Users set the jaw size of our locking pliers by turning this part with finger and thumb. It runs in a bush tapped M8 × 1.25 and 8.5 mm long. Measured from the bush's front face, its inner end must stand anywhere from 24 mm ahead, with the jaws locked shut, to 7 mm ahead, for a 28 mm round.

A hardened link, 4 mm thick with a round foot of 6.8 mm radius, rests on that inner end. The foot slides and turns a little as the pliers close, and pushes along the axis with up to 5 kN when they lock. The setting must not creep under that load. While the user turns it, only a return spring of under 20 N pushes back. Fingers may be oily. The outer end must stay within 20 mm across so that the tool lies flat in a roll. We need 20,000 a year.

The thread is given, and it holds its setting: the lead angle is atan(1.25 / 22.6) = 3.2°, below the 7° or so of oiled steel. The smallest section, the 6 mm tip, carries 5,000 / 28.3 = about 180 MPa. The thread's 6.47 mm core carries more, at the bush's front face. With the tip 24 mm ahead, the sliding foot's friction of about 0.12 × 5,000 = 600 N bends it with 14,400 N·mm. That makes 14,400 / 26.6 = 540 MPa, and the push adds 5,000 / 32.9 = 150. The sum, 690 MPa, is below the 900 or so at which steel of 35 HRC yields.

The tip's face has to be harder than the rest. The foot touches it along a 4 mm line, where the pressure peaks at 0.418 × √(5,000 × 210,000 / (4 × 6.8)) = 2,600 MPa. Steel of 35 HRC starts to dent at about 1.8 × 900 = 1,600 MPa, so the foot would work a groove into the tip and the setting would creep. The first 3 mm from the tip are therefore induction hardened to 55 HRC, which stands about 3,000 MPa. They end on the cone. The heat softens the first turn or two of thread behind them, but within 6 mm of the tip the screw carries at most 600 × 6 / 26.6 + 150 = 290 MPa, and this stretch stays ahead of the bush. The rest of the thread keeps its 35 HRC.

I chose 42CrMo4, annealed soft and cold headed, with thread and knurl rolled, then hardened to 35 HRC. Its tip is induction hardened after that. 23MnB4 bolt steel is easier to head, but has too little carbon to reach 55 HRC. Heading suits a knob about twice the diameter of the wire.

- **Tip:** flat, so the round foot can slide across it and only friction pushes the screw sideways. At 6 mm it is smaller than the thread's core and finds its way into the bush.
- **Length:** 39.5 mm from tip to knob. The smallest setting uses 24 + 8.5 = 32.5 mm, so the thread doesn't run out in the bush.
- **Knob:** 15 mm across and 7 mm long, with a diamond knurl for oily fingers.

A 9.5 mm collar joins the shank to the knob.

The part in CadQuery (millimetres):

```python
"""Adjusting screw. Z runs from its flat inner tip to the knob, not from the bush's front face."""

import cadquery as cq

THREAD = 8
SCREW_LENGTH = 39.5
TIP_D, TIP_LENGTH, TIP_CONE = 6, 1.5, 1.8  # the first 3 mm are induction hardened to 55 HRC, for the link's foot
COLLAR_D, COLLAR_H, COLLAR_CONE = 9.5, 1.5, 0.7
KNOB_D, KNOB_H, KNOB_CHAMFER = 15, 7, 0.8
KNURL_TEETH, KNURL_ANGLE, KNURL_DEPTH = 24, 30, 0.4

tip, shank, collar, knob, top = TIP_D / 2, THREAD / 2, COLLAR_D / 2, KNOB_D / 2, SCREW_LENGTH + KNOB_H
screw = (
    cq.Workplane("XZ")
    .polyline([
        (0, 0), (tip, 0), (tip, TIP_LENGTH), (shank, TIP_LENGTH + TIP_CONE),
        (shank, SCREW_LENGTH - COLLAR_H - COLLAR_CONE), (collar, SCREW_LENGTH - COLLAR_H), (collar, SCREW_LENGTH),
        (knob - KNOB_CHAMFER, SCREW_LENGTH), (knob, SCREW_LENGTH + KNOB_CHAMFER),
        (knob, top - KNOB_CHAMFER), (knob - KNOB_CHAMFER, top), (0, top),
    ])
    .close()
    .revolve(360, (0, 0, 0), (0, 1, 0))
)

for lean in (KNURL_ANGLE, -KNURL_ANGLE):  # diamond knurl
    groove = (
        cq.Workplane("XY")
        .box(1, 1, 1.5 * KNOB_H, centered=(False, False, True))
        .rotate((0, 0, 0), (0, 0, 1), -45)
        .rotate((0, 0, 0), (1, 0, 0), lean)
        .val()
    )
    grooves = (
        cq.Workplane("XY", origin=(0, 0, top - KNOB_H / 2))
        .polarArray(knob - KNURL_DEPTH, 0, 360, KNURL_TEETH)
        .eachpoint(lambda loc: groove.moved(loc))
    )
    screw = screw.cut(grooves)

result = screw
```
